A mower notices rain when water joins two bare steel pins on top of its console; this piece holds their tips apart and in the open. It sits in a recess whose outline at the floor is 30.4 × 24.4 mm with fully round ends, its long axis fore and aft. Only the rear 12 mm of that floor is there; ahead of it the recess is open, and the piece reaches out over a hatch that shuts 1.3 mm below the floor's level and whose rear edge sinks as it opens. From the centre of the outline, with y to the rear, the pins stand upright at (±4, 8) mm; they are 2 mm thick, come up through the floor and end 5 mm above it. It meets sun, rain and a wiping hand. We need 20,000 a year.

Water has to lie across both pin tips, and the surface between them has to insulate. ASA does that and keeps its colour in the sun without paint. It is moulded in a straight-pull tool.

The top is flat at 5 mm, level with the pins, so a film of water bridges the 6 mm between them. Two 2.1 mm holes guide the pins and leave room for the glue that holds the piece. The plan is 30 × 24 mm, about 0.2 mm clear of the recess round its rear end; the front 18 mm hangs free, and nothing on it reaches below the floor's level, where the hatch is. The sides lean in by 10° and the top edge is rounded by 2 mm, so a cloth doesn't catch.

A solid block 5 mm thick would sink as it cools. A hollow from below leaves a 2.5 mm roof. A round one, 16 mm across, would stop short of the pins and leave the end round them solid, 5 mm thick and 11 mm long, to sink on the very surface where the water has to lie. So the hollow follows the whole outline, 2 mm inside it at the foot, and a sleeve with a 1.5 mm wall stands round each pin hole. The sleeves stay about 0.9 mm clear of the rim; with 2.5 mm at the rim and 2 mm round the holes, the two would run together in a lump 4.5 mm thick.

The part in build123d (millimetres):

```python
"""Rain sensor knob."""

import math
from build123d import *

KNOB_AT = (0, -22, 259.5)
KNOB_SIZE = (24, 30, 5)
RAIN_HOLE = 2.1
RAIN_PINS = [(4, -14), (-4, -14)]
UP = Vector(0, 0, 1)


def slope(degrees):
    return math.tan(math.radians(degrees))


def peg(tip, d, length, way=UP, draft=1.0):
    """A round post, or the core pin of a hole: d at its tip, and wider by the draft along the way to its root."""
    place = Plane(tip, z_dir=way)
    return Solid.make_cone(d / 2, d / 2 + length * slope(draft), length, place) if draft else Solid.make_cylinder(d / 2, length, place)


def drill(mouth, d, depth, way=UP):
    return peg(mouth, d, depth, way, 0)


def prism(plan, z0, z1, draft=1.0):
    """The plan, which holds at z0, drawn to z1 and narrowing by the draft."""
    face = plan.face().moved(Pos(0, 0, z0))
    with BuildPart() as body:
        extrude(face if face.normal_at().Z * (z1 - z0) > 0 else -face, abs(z1 - z0), taper=draft)
    return body.part.solid()


def knob_plan(grow):
    with BuildSketch() as plan:
        SlotOverall(KNOB_SIZE[1] + 2 * grow, KNOB_SIZE[0] + 2 * grow, rotation=90)
    return plan.sketch


high = KNOB_SIZE[2]
with BuildPart() as knob:
    add(prism(knob_plan(0), 0, high, 10))
    fillet(knob.edges().group_by(Axis.Z)[-1], 2)
    add(prism(knob_plan(-2), 0, high - 2.5, 3), mode=Mode.SUBTRACT)
    add([peg((x, y - KNOB_AT[1], 0), RAIN_HOLE + 3, high - 2) for x, y in RAIN_PINS])  # sleeves round the pins, clear of the rim
    add([drill((x, y - KNOB_AT[1], 0), RAIN_HOLE, high) for x, y in RAIN_PINS], mode=Mode.SUBTRACT)

result = knob.part
```
